- Supports the inner end of a sliding bolt that anchors a truck's crossbeam in its cubicle.
- Datum: x outward from the beam's middle, y rearward from the truck's front, z from the floor.
- The bolt is 18 mm round, lies along x at y 36, z 620, and slides 22 mm. Its outer end runs in a block centred at x 522; the guide is centred at x 215. The bolt's inner end is at x 170 when shot, 148 when drawn.
- The operator draws it against a 51 N spring, 60 mm above its axis, by a handle 108 mm in front of it.
- Racking the truck presses this end sideways with about 100 N.
- The beam is a 4 mm channel: inner face of its web at y -4, flanges at z 577 and 699. The web has 9 mm holes at x 215, z 604 and 668. Behind, the truck begins at y 58; on the left, two of its screw heads, 12 mm across at x 214, z 590 and 615, stand out to y 53.4.
- One bolt on the left, one on the right: 1200 a year, dry air.

The handle pulls 108 mm in front of the spring and 60 mm below it, so drawing the bolt tilts it with 51 × √(0.108² + 0.06²) = 6.3 N m. With the supports 307 mm apart, each takes only 21 N, and the bolt slides without jamming. That is the reason for a second guide so far inboard.

It is a block of S235 flat bar, 16 mm thick, 55 mm deep and 88 mm high. It stands on the beam's web and ends at y 51, 7 mm short of the truck's sheet and, on the left, 2.4 mm short of the screw heads. That leaves 5.75 mm of steel behind the bore.

The bore is reamed to 18.5 mm. The 0.5 mm of play allows for small errors in line between guide and outer block.

Two M8 screws come through the web into the block's edge, 64 mm apart. Their threads are 18 mm deep and end almost 13 mm before the bore. Screwed on, the guide can be fitted together with the bolt.

Sawing, drilling, reaming and tapping are enough. It is zinc-plated, and the same on both sides.

CAD program (CadQuery, mm):

```python
"""Bolt guide.

The program's x is the brief's y, its y is the brief's z, and its z is the brief's x, counted from the guide's middle.
The names keep the brief's letters.
"""

import cadquery as cq

WALL = 4
BEAM_Y = -8
BEAM_IN = BEAM_Y + WALL
BOLT_D = 18
BOLT_Y = 36
BOLT_Z = (620, 680)
BOLT_HOLE = BOLT_D + 0.5
GUIDE_SCREW_Z = (604, 668)

guide = (
    cq.Workplane("XY", origin=(BEAM_IN, 592, 0))
    .box(51 - BEAM_IN, 680 - 592, 16, centered=(False, False, True))
    .copyWorkplane(cq.Workplane("XY"))
    .moveTo(BOLT_Y, BOLT_Z[0])
    .circle(BOLT_HOLE / 2)
    .cutThruAll()
    .copyWorkplane(cq.Workplane("YZ", origin=(BEAM_IN, 0, 0)))
    .pushPoints([(z, 0) for z in GUIDE_SCREW_Z])
    .circle(8 / 2)
    .cutBlind(18)
)

result = guide
```
